This frame joins the two track pods of a small home robot and carries its body, batteries and boards; 2,000 are needed a year. Measure from the robot's middle, x sideways, y rearward, z up from the four body bosses it stands on, at x ±22, y -21.8 and 29.8. At the same height each pod offers a block whose inner face is at x = 46, with a pocket 30.3 mm wide about y = 22 that ends at x = 61.5 in corners of 3.5 mm radius, and screws from below at x = 55, y = 12 and 32. The frame must set the pods parallel. Two battery cradles, 71.6 x 22.6 mm, stand on it at y -21.8 and 29.8, with drains at x ±15. Between them a motor 25 mm thick runs in from each pod to x ±5, its axis at y = 4, z = 16. A board plate lies at z = 50, screwed at x ±21, y -71.5 and 67.5. A hand on the robot can push either pod up with 140 N at x = 84. Spilt water may reach it.

One sheet can do all of this if it is bent to a hat: a floor for bosses and cradles, two walls, and flanges at z = 50 for the board plate. I cut it by laser from 3 mm 5052-H32, which takes a bend radius of one thickness; 6061-T6 would be likely to crack.

The walls stand 81 mm apart inside. Their bends begin 37.5 mm from the line midway between them, just beyond the cradles at 37.1. An arm 30 mm wide runs out on each side and butts against the pocket's end, so the cut edges align the pods. In front it widens toward the root by a gusset that stops 2 mm short of the block.

At that point 140 N x 40 mm over a section modulus of 45 mm³ gives about 125 MPa, as it does through the nut holes. The alloy is only sure to reach 160 MPa before it yields. In 2.5 mm sheet both places would reach 180 MPa, 12% too much, and the arms might stay bent. The frame must still be tested, as a pod can also twist its arm.

The floor's top lies at z = 2.5 and its underside at z = -0.5, since a top at z = 3 would bring the pod nuts at y = 12 against the motors. So I ask the body's designer to lower the four bosses by 0.5 mm, and to begin the openings for the arms 1 mm nearer the middle, as the arms would otherwise all but touch the body there. I ask the pods' designer to lower the pockets' floors by 0.5 mm. Cradles, motors and board plate then stay where they are. The power switch's leads must run 1 mm further rearward to clear the rear wall, and the board plate's screws must be M3 x 8, as 6 mm would end inside their nuts. Clinch nuts in 4.2 mm holes take the pod and board screws.

The model, in OpenSCAD:

```openscad
// Chassis. z = 0 is its underside, 0.5 below the brief's zero.

$fn = 96;
eps = 0.01;

LEFT = 1;
RIGHT = -1;
SIDES = [LEFT, RIGHT];
M3_CLEAR = 3.4;
CLINCH_HOLE = 4.2;
PLATE_X = 66;
POD_Y = 4;
MOUNT_W = 20;
MOUNT_H = 17;
MOUNT_L = 36;
MOUNT_Z = 34.5;
POD_SCREW_X = 55;
POD_SCREW_SPAN = 20;
ARM_REACH = 61.5;
ARM_W = 30;
ARM_CORNER = 4;
POCKET_DEPTH = 2.5;  // with the floor 0.5 lower, as asked of the pods' designer
CHASSIS_T = 3;  // at 2.5 a push on a pod would overload its arm
BEND_R = 3;
CHASSIS_Z = MOUNT_Z + MOUNT_H / 2 - POCKET_DEPTH;
CHASSIS_W = 56;
CHASSIS_HALF = 40.5;
FLANGE_EDGE = 5;  // beyond the screws
FLANGE_ROOT = 7;  // before the fork
FLANGE_GAP = 28;  // between its prongs
CARRIER_Z = 91;
CARRIER_SCREW_X = 21;
CARRIER_SCREW_YS = [-71.5, 67.5];  // the screws stand clear of both boards
PACK_Y = 25.8;
CRADLE_SCREW_X = 22;
CRADLE_DRAIN_X = 15;
CHASSIS_WINDOW = [26, 28];  // in each wall

CRADLE_YS = [POD_Y - PACK_Y, POD_Y + PACK_Y];
CRADLE_SCREWS = [for (y = CRADLE_YS, side = SIDES) [side * CRADLE_SCREW_X, y]];
CRADLE_DRAINS = [for (y = CRADLE_YS, side = SIDES) [side * CRADLE_DRAIN_X, y]];
ARM_Y = POD_Y + MOUNT_L / 2;
CHASSIS_SCREWS = [for (side = SIDES, end = [-1, 1]) [side * POD_SCREW_X, ARM_Y + end * POD_SCREW_SPAN / 2]];
CARRIER_SCREWS = [for (y = CARRIER_SCREW_YS, side = SIDES) [side * CARRIER_SCREW_X, y]];
CHASSIS_H = CARRIER_Z - CHASSIS_Z;
FLANGE_TIPS = [for (y = CARRIER_SCREW_YS) abs(y - POD_Y) + FLANGE_EDGE];  // front and rear, from the middle
FORK_ROOT = CHASSIS_HALF + CHASSIS_T + BEND_R + FLANGE_ROOT;

wall = CHASSIS_HALF + CHASSIS_T;
big = BEND_R + CHASSIS_T;
under = CHASSIS_H - CHASSIS_T;

function xy(p) = [p[0], p[1]];
function unit(v) = v / norm(v);
function reversed(list) = [for (i = [len(list) - 1 : -1 : 0]) list[i]];

// The arc of radius r that rounds corner p between its neighbours a and b.
function corner_arc(a, p, b, r) =
    let (
        u = unit(a - p),
        v = unit(b - p),
        angle = acos(u * v),
        centre = p + unit(u + v) * r / sin(angle / 2),
        from = p + u * r / tan(angle / 2) - centre,
        start = atan2(from[1], from[0]),
        sweep = sign(cross(v, u)) * (180 - angle),
        steps = ceil($fn * abs(sweep) / 360)
    )
    [for (i = [0 : steps]) let (t = start + sweep * i / steps) centre + r * [cos(t), sin(t)]];

// A closed outline. A point's third number rounds that corner; 0 leaves it sharp.
module outline(points) {
    n = len(points);
    polygon([
        for (i = [0 : n - 1])
            let (p = points[i])
            each p[2] > 0
                ? corner_arc(xy(points[(i + n - 1) % n]), xy(p), xy(points[(i + 1) % n]), p[2])
                : [xy(p)]
    ]);
}

module rounded_rectangle(size, r) {
    offset(r = r) square([size[0] - 2 * r, size[1] - 2 * r], center = true);
}

// The corners of the arm that reaches out into the left pod's mount, with a gusset in front.
function chassis_arm() =
    let (
        root = CHASSIS_W / 2,
        gusset = PLATE_X - MOUNT_W - 2,
        front = ARM_Y - ARM_W / 2,
        rear = ARM_Y + ARM_W / 2
    )
    [
        [root, front - (gusset - root), 4],
        [gusset, front, 4],
        [ARM_REACH, front, ARM_CORNER],
        [ARM_REACH, rear, ARM_CORNER],
        [root, rear, 3]
    ];

// What is cut out between the prongs of each flange, from root outward.
module fork_gaps(root) {
    for (way = [-1, 1])
        translate([0, POD_Y + way * (root + 20)])
            rounded_rectangle([FLANGE_GAP, 40], 4);
}

// The chassis's floor between two lines across it, with its two arms.
module chassis_floor(front = BEND_R - CHASSIS_HALF, rear = CHASSIS_HALF - BEND_R) {
    half = [
        [CHASSIS_W / 2, POD_Y + front, 0],
        each chassis_arm(),
        [CHASSIS_W / 2, POD_Y + rear, 0]
    ];
    outline([each half, for (p = reversed(half)) [-p[0], p[1], p[2]]]);
}

// One wall and its flange, in profile.
function wall_profile(way, tip) = [
    [way * wall, 0, big],
    [way * wall, under, BEND_R],
    [way * tip, under, 0],
    [way * tip, CHASSIS_H, 0],
    [way * CHASSIS_HALF, CHASSIS_H, big],
    [way * CHASSIS_HALF, CHASSIS_T, BEND_R]
];

module holes(places, d) {
    for (at = places)
        translate([at[0], at[1], -eps])
            cylinder(d = d, h = CHASSIS_T + 2 * eps);
}

difference() {
    union() {
        translate([0, POD_Y, 0])
            rotate([90, 0, 90])
                linear_extrude(CHASSIS_W, center = true)
                    outline([
                        each wall_profile(1, FLANGE_TIPS[1]),
                        each reversed(wall_profile(-1, FLANGE_TIPS[0]))
                    ]);
        linear_extrude(CHASSIS_T) chassis_floor();
    }

    translate([0, 0, under - eps])
        linear_extrude(CHASSIS_T + 2 * eps)
            fork_gaps(FORK_ROOT);

    translate([0, 0, CHASSIS_H / 2])
        rotate([90, 0, 0])
            linear_extrude(4 * CHASSIS_HALF, center = true)
                rounded_rectangle(CHASSIS_WINDOW, 4);

    holes(concat(CRADLE_SCREWS, CRADLE_DRAINS), M3_CLEAR);
    holes(CHASSIS_SCREWS, CLINCH_HOLE);
    translate([0, 0, under]) holes(CARRIER_SCREWS, CLINCH_HOLE);
}
```
